On a small tracked robot the free front wheel stands clear of the frame on an M5 bolt. Something has to hold it at its distance, and that is your part.

Take the outer face of a thin M5 nut, 8 mm across flats, as zero. The nearest bearing's face is at 20.0 mm. Its inner ring is 5 mm inside and 7.6 outside. Shield and outer ring turn with the wheel and mustn't be touched. The bolt runs right through, and tightening it presses your part between nut and inner ring with about 1,500 N.

It can be seen from the side, next to a black frame. Quantity: 4,000 a year, for dry classrooms.

The part is a stiff tube in pure compression, 20 mm long, turned and drilled from 6061-T6 bar and anodised black to match the frame.

The body is 8.5 mm across, enough to cover the nut's 8 mm flats. That is wider than the inner ring, and would stand close over the turning shield. So the last millimetre is turned down to a 7.4 mm nose that bears on the 7.6 mm inner ring only, and the shoulder stays 1 mm away from everything that turns.

The bore is 5.2 mm, with 0.3 mm lead-ins at both ends so the bolt finds its way. The nose's end face is the weakest section: 16.6 mm² under 1,500 N gives 90 MPa, a third of the yield strength. The body's edges are broken by 0.2 mm. Nose first, then facing to length, keeps the turning simple.

The model, in FreeCAD:

```python
"""Axle spacer."""

import FreeCAD as App
import Part
from FreeCAD import Vector

TRACK_X = 51  # inner edge, from the middle
WHEEL_MID = 15.5  # where the halves meet, from the track's inner edge
WEB_T = 2
BEARING_W = 4
BODY_W = 72
WASHER_T = 1
SPACER_D, SPACER_NOSE_D, SPACER_NOSE_L, SPACER_BORE = 8.5, 7.4, 1, 5.2  # nose and bore
THIN_NUT_T = 2.5
THIN_NUT_X = BODY_W / 2 + 2 * WASHER_T
SPACER_X = THIN_NUT_X + THIN_NUT_T
WHEEL_X = TRACK_X + WHEEL_MID
SPACER_L = WHEEL_X - WEB_T - BEARING_W - SPACER_X
SPACER_CHAMFER = 0.2
MOUTH = 0.3


def bolt_bore(length):
    """The idler bolt's way through a spacer, with a lead-in at each end."""
    r = SPACER_BORE / 2
    bottom = Part.makeCone(r + MOUTH, r, MOUTH)
    middle = Part.makeCylinder(r, length - 2 * MOUTH, Vector(0, 0, MOUTH))
    top = Part.makeCone(r, r + MOUTH, MOUTH, Vector(0, 0, length - MOUTH))
    return bottom.multiFuse([middle, top]).removeSplitter()


spacer = Part.makeCylinder(SPACER_D / 2, SPACER_L - SPACER_NOSE_L)
rims = [e for e in spacer.Edges if isinstance(e.Curve, Part.Circle)]
spacer = spacer.makeChamfer(SPACER_CHAMFER, rims)
nose = Part.makeCylinder(SPACER_NOSE_D / 2, SPACER_L)  # bears on the inner ring only
spacer = spacer.fuse(nose).removeSplitter()
spacer = spacer.cut(bolt_bore(SPACER_L)).removeSplitter()

result = spacer
Part.show(result)
```
